A drone pilot's small camera hangs between two metal cheeks, and on each side something has to join it to its cheek, damp vibration and let the camera be tilted by hand yet stay where it is put, at up to 4 g. The cheek is 4 mm thick with a 10 mm bore, and its inner face has a recess 13.7 mm across and 1.5 mm deep; the camera's side lies 0.5 mm inside that face and takes two M2 screws, 5 mm apart, through the bore. The joint is fitted and changed without tools on the cheek, outdoors from -10 to 40 °C. Yearly need: 600.

Silicone does all three jobs here: it damps, it grips the bore by friction, and it stays soft in the cold. The bush is moulded, with the parting at the flange's face, and its snap bead is soft enough to strip out of the mould.

The 10.4 mm neck is 0.4 mm tight in the bore, so the camera turns stiffly and stays put. A 13.3 mm flange fills the recess and stands 0.5 mm proud, which keeps the camera off the metal. On the far side a bead 11.2 mm across snaps out behind the cheek and holds the bush in. The bead tapers to 9.8 mm at its end, so it starts into the bore by hand. Two 2.2 mm holes, 5 mm apart, pass the camera's screws.

CAD program (CadQuery, mm):

```python
"""Camera bush. Snaps into the cheek, and is 0.4 tight in its bore."""

import cadquery as cq

FPV_W = 20
CHEEK_X = 10.5
CHEEK_T = 4
BUSH_BORE, BUSH_SEAT, BUSH_SEAT_H, BUSH_HOLES = 10, 13.7, 1.5, 5

inset = CHEEK_X - FPV_W / 2
flange, neck, out = BUSH_SEAT / 2 - 0.2, BUSH_BORE / 2 + 0.2, inset + CHEEK_T
bush = (
    cq.Workplane("XZ")
    .polyline([(0, 0), (flange, 0), (flange, inset + BUSH_SEAT_H), (neck, inset + BUSH_SEAT_H), (neck, out), (neck + 0.4, out),
               (neck + 0.4, out + 0.3), (neck - 0.3, out + 0.9), (0, out + 0.9)])
    .close()
    .revolve(360, (0, 0), (0, 1))
    .faces(">Z")
    .workplane(origin=(0, 0, 0))
    .rarray(1, BUSH_HOLES, 1, 2)
    .hole(2 * 1.1)
)

result = bush
```
